Behind a tap's ornamental wall plate there is a gap that is never the same twice. The fitter stops turning when the tap is upright, which leaves anything from 2.2 to 4 mm between the plate's flat back and the tiles.

Please design what fills it. It must keep splashes out of a pipe hole up to 40 mm across, hold the plate forward against its shoulder on the tap, and keep the loose plate on the inlet while the tap is packed and carried. The inlet on which both sit is a G1/2 thread, 20.955 mm outside and 18.6 mm at the root. From that axis the plate reaches at least 45.5 mm in every direction, and nothing may show beyond it. Expect water, soap and a pipe at 60 °C. We build 400 taps a year, with one each.

The part must be soft enough to lose 1.8 mm of thickness and still press at the widest gap. Solid sheet rubber would be too stiff for that, so it is EPDM sponge, which stands warm water and soap.

A 5 mm sheet is squeezed 20% at 4 mm and 56% at 2.2 mm. That is wider than the usual 25 to 50%, and is accepted because the gap is given.

The outside is 60 mm, which leaves a 10 mm ring on the wall round a centred 40 mm hole and stays well hidden behind the plate. The bore is 18 mm, under the thread's 18.6 mm root, so it grips the inlet. The sheet is self-adhesive on the plate's side, and together these keep the loose plate in place. A plain ring is laser cut from sheet with no tooling.

The model, in CadQuery:

```python
"""Wall gasket."""

import cadquery as cq

GASKET_D, GASKET_BORE, GASKET_T = 60, 18, 5  # its bore closes into the root of the thread

result = (
    cq.Workplane("XY")
    .circle(GASKET_D / 2)
    .circle(GASKET_BORE / 2)
    .extrude(GASKET_T)
)
```
